With a transfer switch's door open, the controller on its back may still be at 240 V, and this part keeps fingers off the board while letting its heat out. It closes a tray whose rim measures 170 × 150 mm; from the rim's middle, seen from behind the door with y up, 2.9 mm screws enter the tray at x 0, y ±82 mm, and plugs need openings up to 15 mm above the rim, 34 and 18 mm wide in the upper wall at x −26 and 45 mm and 21 mm wide in the lower wall at x 45 mm. Wires in the cabinet pass about 48 mm behind the rim when the door is shut, the room reaches 40 °C, and 3,000 parts are needed a year.

A five-sided box covers the parts on the board's rear in one piece. PC-ABS is tough and insulating, and the V0 grade stops burning by itself if a component fails. At 3,000 a year, moulding gives box, ears and openings without further work.

The box is 39 mm deep and so stays about 9 mm clear of the wires behind it. Walls are 2 mm thick with 1.5° of draft.

The door hangs upright, so the vents are in two rows 100 mm apart in height: cool air enters below and warm air leaves above. Each row has twelve slots of 22 × 2.5 mm, too narrow for a finger.

The plug openings start at the open edge and narrow by 2 mm over their 15 mm of height. Core and cavity can therefore close on each other there, and the mould needs no slides. Two ears with 3.4 mm holes put the screws outside the box, where they take no room from the board.

The part in CadQuery (millimetres):

```python
"""Controller cover."""

import cadquery as cq

CLEAR = {3: 3.4, 4: 4.5, 5: 5.5, 6: 6.6}  # clearance holes by thread
ROOT_R = 0.6
PLAY = 0.1
TRAY = (170, 150)
TRAY_WALL = 2
TRAY_R = 5
COVER_H, COVER_DRAFT, COVER_EDGE, COVER_SCREW_SPAN, COVER_EAR = 39, 1.5, 3, 164, (14, 6, 4)  # an ear: width, reach beyond its screw, radius
COVER_VENT, COVER_VENT_PITCH, COVER_VENTS = (22, 2.5), (8, 100), (12, 2)
PLUG_WINDOWS = [(-26, 1, 34), (45, 1, 18), (45, -1, 21)]
PLUG_WINDOW_H = 15


def rounded(width, height, radius):
    """A rectangle with rounded corners."""
    return cq.Sketch().rect(width, height).vertices().fillet(radius).reset()


def window(x, side, foot, head, high):
    """A plug's opening, drawn on the controller's upper or lower wall."""
    return (
        cq.Workplane("XZ", origin=(0, side * TRAY[1] / 2, 0))
        .polyline([(x - foot / 2, 0), (x + foot / 2, 0), (x + head / 2, high), (x - head / 2, high)])
        .close()
        .extrude(2 * TRAY_WALL, both=True)
        .edges("|Y and >Z")
        .fillet(TRAY_WALL / 2)
    )


wide, high = TRAY
cover = (
    cq.Workplane("XY")
    .placeSketch(rounded(wide, high, TRAY_R))
    .extrude(COVER_H, taper=COVER_DRAFT)
    .faces(">Z")
    .edges()
    .fillet(COVER_EDGE)
)

ears = (
    rounded(COVER_EAR[0], COVER_SCREW_SPAN + 2 * COVER_EAR[1], COVER_EAR[2])
    .rarray(1, COVER_SCREW_SPAN, 1, 2)
    .circle(CLEAR[3] / 2, mode="s")
    .reset()
)
cover = cover.union(cq.Workplane("XY").placeSketch(ears).extrude(TRAY_WALL))
# the roots of the ears, along their tops and sides
cover = (
    cover.edges()
    .filter(
        lambda e: PLAY < e.Center().z < TRAY_WALL + PLAY
        and high / 2 - PLAY < abs(e.Center().y) < high / 2
    )
    .fillet(ROOT_R)
)

room = (
    cq.Workplane("XY")
    .placeSketch(rounded(wide - 2 * TRAY_WALL, high - 2 * TRAY_WALL, TRAY_R - TRAY_WALL))
    .extrude(COVER_H - TRAY_WALL, taper=COVER_DRAFT)
    .faces(">Z")
    .edges()
    .fillet(COVER_EDGE - TRAY_WALL)
)
cover = cover.cut(room)

for x, side, mouth in PLUG_WINDOWS:
    cover = cover.cut(window(x, side, mouth + 2, mouth, PLUG_WINDOW_H))

vents = (
    cq.Workplane("XY", origin=(0, 0, COVER_H))
    .rarray(*COVER_VENT_PITCH, *COVER_VENTS)
    .slot2D(*COVER_VENT, 90)
    .extrude(-TRAY_WALL)
)
result = cover.cut(vents)
```
